This is the insulating body of a motor's power socket. It holds four pins against the pull of the plug and lets the plug in one way round. Distances run forward from its back.

- Metal mouth round it: bore 35 mm, with a 33 mm lip whose inner face is at 26.6 mm.
- Pins: 3.6 mm, on a 13 mm circle at 0°, 90°, 180° and 270°. Collars 5 × 1.5 mm, front faces at 5.5 mm. Tips at 23.5 mm; earth, at the bottom, at 25.5.
- Carrier behind: its face at 0, with a pocket in the middle, 4 mm across and 0.8 deep, for the gate's vestige; 6.4 mm sleeves round the pins up to 3.9 mm, and a tab at the bottom 3.6 wide and 2 high.
- The plug has keyways for a 3 mm square rib at the bottom (radius 15) and two 2 mm ribs 20° below level (radius 15.5).
- 600 V DC link; 10 mm of creepage. About 110 °C; 3,000 a year.

The insert is a cup 34.8 mm across and 26.4 mm long, which leaves 0.2 mm of play under the mouth's lip. Its 2.5 mm floor starts at 5.5 mm, in front of the collars. When the plug is pulled off, the collars bear on the floor, the floor on the wall and the wall on the lip.

Creepage needs height between the pins. In front, each pin stands in a 3 mm tower, which makes the path from pin to pin about 11 mm. Behind, two crossed barriers run between the collars and the carrier's sleeves. The wall reaches past all the pin tips, the longer earth pin included.

Three ribs inside the cup code the plug, and a slot at the back takes the carrier's tab. The ribs run to the cup's rim at 26.4 mm, so they meet a plug held the wrong way round 0.9 mm ahead of the earth pin. Ribs 2 mm shorter would end 1.1 mm short of that pin's tip, and such a plug could push the hole of a phase contact over the earth pin before they stopped it.

It is moulded in glass-filled V0 PBT, with all holes along the pull. The gate sits on a pip where the barriers cross, so the material spreads evenly.

CAD program (CadQuery, mm):

```python
"""Power insert. A keyed cup, held by the mouth's lip; its floor holds the pins' collars against the pull of the plug. z = 0 is its back."""

import cadquery as cq

HOOD_THROAT_D = 33
MOUTH_L = 19
MOUTH_BORE = 35
MOUTH_SEAT_L = 9
INSERT_SKIRT, INSERT_FLOOR, INSERT_PLAY, NOTCH_D = 5.5, 2.5, 0.2, 4
SLEEVE_D = 6.4
TOWER_H = 3
GATE_D = 2
PIN_R = 6.5
PIN_D = 3.6

INSERT_Z = -MOUTH_SEAT_L - INSERT_PLAY / 2
MOUTH_LIP_L = 1.5
INSERT_L = MOUTH_L - MOUTH_LIP_L - INSERT_Z - INSERT_PLAY
PEG = (0, -HOOD_THROAT_D / 2)

r, floor = (MOUTH_BORE - INSERT_PLAY) / 2, INSERT_SKIRT + INSERT_FLOOR

# half the section, as (radius, z), with the floor's corners rounded
section = (
    cq.Sketch()
    .polygon([
        (r - 1.8, 0), (r, 0), (r - 0.25, INSERT_L), (r - 1.5, INSERT_L), (r - 2, floor),
        (0, floor), (0, INSERT_SKIRT), (r - 2, INSERT_SKIRT), (r - 1.8, 0),
    ])
    .vertices(cq.selectors.BoxSelector((r - 2.1, INSERT_SKIRT - 0.1, -1), (r - 1.9, floor + 0.1, 1)))
    .fillet(0.8)
)
cup = cq.Workplane("XZ").placeSketch(section).revolve(360, (0, 0, 0), (0, 1, 0))

# coding ribs
ribs = cq.Workplane("XY", origin=(0, 0, floor - 1))
rib_l = INSERT_L - (floor - 1)  # to the rim, so that they stop a wrongly turned plug ahead of the earth pin
cup = cup.union(ribs.center(0, -(r - 2.4)).rect(3, 3).extrude(rib_l, taper=0.5))
cup = cup.union(ribs.polarArray(r - 1.9, -20, -140, 2).rect(2, 2).extrude(rib_l, taper=0.5))

# barriers between the collars
for angle in (45, -45):
    cup = cup.union(
        cq.Workplane("XY", origin=(0, 0, INSERT_SKIRT))
        .transformed(rotate=(0, 0, angle))
        .rect(26, 1.8)
        .extrude(1 - INSERT_SKIRT, taper=1)
    )

# carries the gate, where the barriers cross
cup = cup.union(cq.Workplane(obj=cq.Solid.makeCone(GATE_D / 2, GATE_D / 2 + 0.1, 1)))

sleeve = cq.Solid.makeCone(SLEEVE_D / 2, SLEEVE_D / 2 - 0.1, TOWER_H)
cup = cup.union(
    cq.Workplane("XY", origin=(0, 0, floor)).polarArray(PIN_R, 0, 360, 4).eachpoint(sleeve)
)
cup = cup.cut(
    cq.Workplane("XY", origin=(0, 0, floor + TOWER_H))
    .polarArray(PIN_R, 0, 360, 4)
    .circle((PIN_D + 0.1) / 2)
    .extrude(-(INSERT_FLOOR + TOWER_H))
)

cup = cup.cut(
    cq.Workplane("XY").center(*PEG).rect(NOTCH_D - INSERT_PLAY, NOTCH_D).extrude(2.5)
)

result = cup
```
